Close the sloping front of a robot's column, where two bright aluminium struts lead from a wide lower tier to a narrower one. The struts are 20 mm wide, with centres 240 mm apart and outer faces 120 mm long. Each has M4 nuts in its slot at 20 and 86 mm from the lower end. The part carries no load, but keeps visitors' hands away from the cables behind. The designer of the robot wants the struts to remain partly visible, and the technician takes the part off for service. One a year, indoors.

Nothing loads this cover, so a flat sheet of 1.52 mm 5052 will do, cut by laser and painted gloss black. It weighs about 0.11 kg.

It is 260 mm wide, flush with the outer sides of the struts, and 106 mm long. That starts it 2 mm above the struts' lower end and stops it 12 mm short of their upper end. Four M4 screws in 4.5 mm holes hold it, and it lifts straight off.

To show the struts, each long edge has a notch 14 mm deep and 48 mm long between its two screws. The bright profile stands out there against the black. The notch leaves 6 mm of sheet lying on the strut, so no gap opens to the cables. Round each screw the sheet keeps its full width.

CAD program (build123d, mm):

```python
"""Slope panel. y runs up the struts from 6 mm above the lower end of their outer faces, so the nuts at 20 and 86 are at y = 14 and 80; x = 0 is midway between the struts."""

from collections import namedtuple
from build123d import *

PANEL_T = 1.52
CLEAR = {2.5: 2.9, 3: 3.4, 4: 4.5, 5: 5.5}
WINDOW_R = 12
Profile = namedtuple("Profile", "size slot lip cavity core bore")
P20 = Profile(20, 6, 1.8, 11, 7.8, 4.2)
COLUMN_Y = 120
SLOPE_SCREWS = (14, 80)
SIDES = (-1, 1)


def mirrored(half):
    """A whole outline from its half on the +x side."""
    return half + [(-x, y) for x, y in half[::-1] if x]


def outline(points, radius=0):
    wire = Wire.make_polygon([(*p, 0) for p in points])
    face = Face(wire.fillet_2d(radius, wire.vertices()) if radius else wire)
    return face if face.normal_at().Z > 0 else -face


def ring(d, at):
    return Wire.make_circle(d / 2, Plane((*at, 0)))


def wall(points, t, drilled=(), on=Location(), radius=0, windows=()):
    """A flat stretch of sheet from z = 0 to t; drilled: (diameter, centres) for each size of hole; windows: (xs, ys) of each."""
    inner = [ring(d, p) for d, at in drilled for p in at] + [outline(square(*w), WINDOW_R).outer_wire() for w in windows]
    return on * Solid.extrude(Face(outline(points, radius).outer_wire(), inner), (0, 0, t))


def square(xs, ys):
    return [(xs[0], ys[0]), (xs[1], ys[0]), (xs[1], ys[1]), (xs[0], ys[1])]


def panel(points, drilled, t=PANEL_T, radius=0, windows=()):
    with BuildPart() as p:
        add(wall(points, t, drilled, radius=radius, windows=windows))
    return p.part


HALF = P20.size / 2

w, (low, high) = COLUMN_Y + HALF, SLOPE_SCREWS

result = panel(mirrored([(w, -4), (w, low + 9), (w - 14, low + 9), (w - 14, high - 9), (w, high - 9), (w, high + 22)]), [(CLEAR[4], [(s * COLUMN_Y, d) for s in SIDES for d in SLOPE_SCREWS])])
```
